This tube catches the liquid that a centrifugal filter lets through, and stands in the rotor carrying the filter on its rim. Heights are from the tube's tip.

- The filter's collar, 16.6 mm across at its foot, rests on the rim at 74.4 mm.
- Its plug reaches down to 58.4 mm and is 14.2 mm across at the rim. Three ribs, each 10 degrees wide, lie on a circle of 14.52 mm at the rim, tapering to 14.16 mm at 60.4 mm.
- The plug must pull out by hand at 5 to 20 N.
- Hold 6 mL below the plug, visibly.
- Enter a 17.2 mm round rotor hole made for 15 mL conical tubes.
- Spin loads: 750 N down on the rim, 750 N up at the tip, and liquid pressure rising to 23 bar at the tip.
- Water and 70% ethanol, 4 to 40 °C.
- 1,000,000 a year, single use.

The filtrate must be visible and the tip carries 750 N, so I use clear polycarbonate, injection moulded in a polished tool. The outside is 16.5 mm at the rim, with 0.5 degree of draft and a 1.05 mm wall. Even if 23 bar acted all the way up, the hoop stress would be 2.3 × 7.2 / 1.05 = 16 MPa.

The bore is 14.4 mm at the mouth and narrows with the same draft. The plug's ribs are therefore tightest at the top and let go early in the pull. A 0.15 mm lead-in, 0.6 mm deep, guides them in.

Below 23.2 mm the tube is a cone, and its wall thickens to 2 mm at the tip. There 750 N over 24 mm² gives 31 MPa. The thick tip also takes the gate, so the melt rises evenly and leaves no weld line. The room below the plug is 6.4 mL.

The 3.5 mm flat at the very end would bear 78 MPa on a hard flat seat. That is above polycarbonate's yield of about 62 MPa, so the end would flatten there: as drawn, the tip misses its load on such a seat. The round at the end, `TIP_ROUND`, must go from 0.8 to 0.2 mm. The flat is then 4.48 mm across and bears 750 / 15.8 = 48 MPa, still inside the cone's outline; that needs a test, at 40 °C too.

The model, in CadQuery:

```python
"""Filtrate tube."""

from math import radians, tan
import cadquery as cq

WALL = 1.05
DRAFT = 0.5
SLOPE = tan(radians(DRAFT))
ROOT_ROUND = 0.5  # inside corners
TUBE_D, TUBE_H = 16.5, 74.4
CONE_H, CONE_BLEND = 23.2, 6
TIP_D, TIP_END_D, TIP_H, TIP_ROUND = 5.8, 4.8, 2.3, 0.8
TIP_WALL = 2  # the cone's wall thickens toward the tip, on which the whole load stands in the spin
MOUTH_D = TUBE_D - 2 * WALL
LEAD_IN, LEAD_IN_H = 0.15, 0.6


def radius(d, at, z):
    """Radius at height z of a drafted round that is d across at height `at` and narrows downward."""
    return d / 2 - (at - z) * SLOPE


def corner(x, y):
    return cq.selectors.NearestToPointSelector((x, y, 0))


knee, land = radius(TUBE_D, TUBE_H, CONE_H), TUBE_H - LEAD_IN_H
section = (
    cq.Sketch()
    .polygon([
        (0, 0), (TIP_END_D / 2, 0), (TIP_D / 2, TIP_H), (knee, CONE_H), (TUBE_D / 2, TUBE_H),
        (MOUTH_D / 2 + LEAD_IN, TUBE_H), (radius(MOUTH_D, TUBE_H, land), land),
        (knee - WALL, CONE_H), (TIP_D / 2 - TIP_WALL, TIP_H), (0, TIP_H), (0, 0),
    ])
    .vertices(corner(knee, CONE_H)).fillet(CONE_BLEND).reset()
    .vertices(corner(knee - WALL, CONE_H)).fillet(CONE_BLEND).reset()
    .vertices(corner(TIP_END_D / 2, 0)).fillet(TIP_ROUND).reset()
    .vertices(corner(TIP_D / 2 - TIP_WALL, TIP_H)).fillet(ROOT_ROUND).reset()
)
tube = cq.Workplane("XZ").placeSketch(section).revolve(360, (0, 0, 0), (0, 1, 0))

result = tube
```
